The hatch is the visible front of a battery drawer and fills an opening in a vehicle's painted left side skirt. Datum: the lock's axis on the skirt's outer face, x forward, z up, in mm.

- Opening: x ±210, z −32 to 176, corner radius 8.
- The skirt's relief must run on across it. One field is sunk 10, with corners (−380, 180), (−318, 20), (184, 20), (226, 135). Another is sunk 10 above the line from (−815, 221) to (250, 142). Walls slope over 20, with edges rounded 24.
- The drawer's front wall lies 3 behind the outer face and ends at z 17. It carries a 19 mm lock barrel at the datum and M6 screws in 10 mm sleeves at (±140, 2).

A hand must hook over that wall and pull with 50 N. Sun and rain, 0 to 40 °C; 30 a year.

Shape and paint have to match the skirt, so the hatch is vacuum-formed in 3 mm ABS to the same surface and routed to leave a 2 mm gap all round. The relief also stiffens the upper part, which stands free above the drawer's wall.

The lock's hole, 19.25 mm, fixes the hatch in the middle. From there ABS grows by 140 mm × 0.00009 × 40 K = 0.5 mm to each screw, so the screw holes are 11 mm round the 10 mm sleeves.

The hand slot is 100 × 34 mm with 12 mm corners. Its lower edge is at z 18, just above the drawer's wall, so the fingers go straight over the metal and pull on that, not on the plastic.

The part in build123d (millimetres):

```python
"""Battery hatch, in the vehicle's coordinates: the brief's datum is at x 50, y 430, z 198, and y points outward."""

import functools
from build123d import *

AXLE_X = 565
SIDE, TAIL, FRONT = 430, -895, 940  # outer faces
SHELL = 3
EDGE_R = 12
SEAM = 2
ROUTED_R = 4
CORNER = ((888, SIDE), (FRONT, 270))  # the front corner's facet, in plan
TAIL_CORNER = ((-860, SIDE), (TAIL, 395))
SKIRT_Z = 115
TURN_UNDER = 9
ARCH_Z = 195
FLARE = ((240, 410), (261, 449, 18), (308, 410))  # radius and y of the lip round an arch
BAND = ((-765, 419), (300, 340), (425, 640), (-765, 640))  # the skirt steps in above this crease
LEDGE = ((-1000, 455), (-600, 455), (-600, 640), (-1000, 640))  # and higher up at the rear corner
DISH = ((-330, 378), (-268, 218), (234, 218), (276, 333))
DISH_DEPTH, DISH_RUN, BLEND_R = 10, 20, 24
FLAP = ((-320, 452), (62, 417), (62, 508), (-320, 508))  # charging flap
FLAP_DEPTH = 2
FLAP_RUN = 7
HATCH, HATCH_SCREWS, CAM_LOCK = (-160, 166, 260, 374), ((-90, 200), (190, 200)), (50, 198)  # battery hatch in the left skirt
HAND_SLOT = (125, 233, 100, 34)  # the fingers go through it and hook behind the drawer's front wall
PANEL_HOLE = 11
LOCK_HOLE = 19.25
LOW = (Align.CENTER, Align.CENTER, Align.MIN)
SIDEWAYS = Plane.XZ  # sketch in x and z; extrudes to the right


def outline(*corners, r=0):
    """A polygon; a third number at a corner is its radius."""
    with BuildSketch() as sketch:
        Polygon(*[c[:2] for c in corners], align=None)
        if sketch.faces()[0].normal_at().Z < 0:
            Polygon(*[c[:2] for c in corners[::-1]], align=None, mode=Mode.REPLACE)
        for c in corners:
            if radius := c[2] if len(c) > 2 else r:
                fillet(sketch.vertices().sort_by_distance(c[:2])[0], radius)
    return sketch.sketch


def window(u, v, width, height, r=ROUTED_R):
    return outline(*[(u + a * width / 2, v + b * height / 2) for a, b in ((-1, -1), (1, -1), (1, 1), (-1, 1))], r=r)


def block(x0, x1, y0, y1, z0, z1, mode=Mode.ADD):
    with Locations((x0, y0, z0)):
        Box(x1 - x0, y1 - y0, z1 - z0, align=Align.MIN, mode=mode)


def pegs(d, spots, start, end, plane=Plane.XY, mode=Mode.ADD):
    """Cylinders at spots of a plane, from start to end along its normal."""
    with Locations(plane.offset(min(start, end))), Locations(*spots):
        Cylinder(d / 2, abs(end - start), align=LOW, mode=mode)


def holes(d, spots, plane=Plane.XY, start=-2000, end=2000):
    pegs(d, spots, start, end, plane, Mode.SUBTRACT)


def facet(a, b, c, inside):
    """The plane through three corners that looks away from a point inside."""
    a, b, c = map(Vector, (a, b, c))
    normal = (b - a).cross(c - a).normalized()
    return Plane(a, z_dir=normal if normal.dot(Vector(inside) - a) < 0 else -normal)


def upright(a, b, inside=(0, 0, 0)):
    return facet((*a, 0), (*b, 0), (*a, 1), inside)


def carved(facets, inset, *box):
    """A block, cut back to lie so far inside each facet."""
    with BuildPart() as solid:
        block(*box)
        for plane in facets:
            split(bisect_by=plane.offset(-inset), keep=Keep.BOTTOM)
    return solid.part


def dent(corners, top, depth, runs, r, inset):
    """A recess with sloping walls, sunk into a left-hand face at y = top; corners are x and z, runs the width of all slopes or of each, r the radius at rim and floor."""
    xs, zs = zip(*corners)
    middle = Vector(sum(xs) / len(xs), top, sum(zs) / len(zs))
    facets = [Plane((0, top - depth, 0), z_dir=(0, -1, 0))]
    for (x0, z0), (x1, z1), run in zip(corners, corners[1:] + corners[:1], runs if isinstance(runs, tuple) else [runs] * len(corners)):
        a, b = Vector(x0, top, z0), Vector(x1, top, z1)
        inward = -facet(a, b, a + Vector(0, 1, 0), middle).z_dir
        facets.append(facet(a, b, a + inward * run - Vector(0, depth, 0), middle))
    hollow = carved(facets, -inset, min(xs) - 30, max(xs) + 30, top - 30, top + 1, min(zs) - 30, max(zs) + 30)
    with BuildPart() as face:
        block(min(xs) - 40, max(xs) + 40, top - 40, top - inset, min(zs) - 40, max(zs) + 40)
        add(hollow, mode=Mode.SUBTRACT)
        fillet(face.faces().filter_by(Axis.Y).sort_by(Axis.Y)[1].edges(), r + inset)
        fillet(face.faces().filter_by(Axis.Y).sort_by(Axis.Y)[-1].inner_wires()[0].edges(), r - inset)
    rim = Face(face.faces().filter_by(Axis.Y).sort_by(Axis.Y)[-1].inner_wires()[0])
    with BuildPart() as recess:
        extrude(rim, 20, both=True)
        add(face.part, mode=Mode.SUBTRACT)
    return recess.part


FLANK = Plane((0, SIDE, 0), z_dir=(0, 1, 0))


@functools.cache
def skirt_body(inset):
    core = carved([FLANK, Plane((0, SIDE - TURN_UNDER, SKIRT_Z), z_dir=(0, 1, -1))], inset, -930, 930, 380, 500, 90, 610)
    recesses = [dent(field, SIDE, DISH_DEPTH, DISH_RUN, BLEND_R, inset) for field in (BAND, LEDGE, DISH)]
    flap = dent(FLAP, SIDE - DISH_DEPTH, FLAP_DEPTH, FLAP_RUN, EDGE_R, inset)
    with BuildSketch() as lip:
        add(outline(*FLARE))
        if inset:
            offset(amount=-inset, kind=Kind.INTERSECTION)
    with BuildPart() as flare:
        revolve(lip.sketch, Axis.Y, -180)
        extrude([lip.sketch.face(), lip.sketch.face().rotate(Axis.Y, 180)], ARCH_Z - 90, dir=(0, 0, -1))
    with BuildPart() as body:
        add(core)
        fillet(body.faces().sort_by(Axis.Y)[-1].edges().sort_by(Axis.Z)[0], BLEND_R - inset)
        add(recesses, mode=Mode.SUBTRACT)
        add(flap, mode=Mode.SUBTRACT)
        for corner, r in ((CORNER, EDGE_R + 4), (TAIL_CORNER, BLEND_R)):
            split(bisect_by=upright(*corner).offset(-inset), keep=Keep.BOTTOM)
            fillet(body.edges().sort_by_distance((*corner[0], ARCH_Z))[0], r - inset)
        with Locations((AXLE_X, 0, ARCH_Z), (-AXLE_X, 0, ARCH_Z)):
            add(flare.part)
    return body.part


def hatch_outline(gap=0):
    x0, z0, x1, z1 = HATCH
    return window((x0 + x1) / 2, (z0 + z1) / 2, x1 - x0 - 2 * gap, z1 - z0 - 2 * gap, 8 - gap)


outer, inner = skirt_body(0), skirt_body(SHELL)
with BuildPart() as part:
    extrude(SIDEWAYS.offset(-SIDE + 25) * hatch_outline(SEAM), -50)
    add(outer, mode=Mode.INTERSECT)
    add(inner, mode=Mode.SUBTRACT)
    holes(PANEL_HOLE, HATCH_SCREWS, SIDEWAYS)
    holes(LOCK_HOLE, [CAM_LOCK], SIDEWAYS)
    extrude(SIDEWAYS * window(*HAND_SLOT, 12), -500, mode=Mode.SUBTRACT)

result = part.part
```
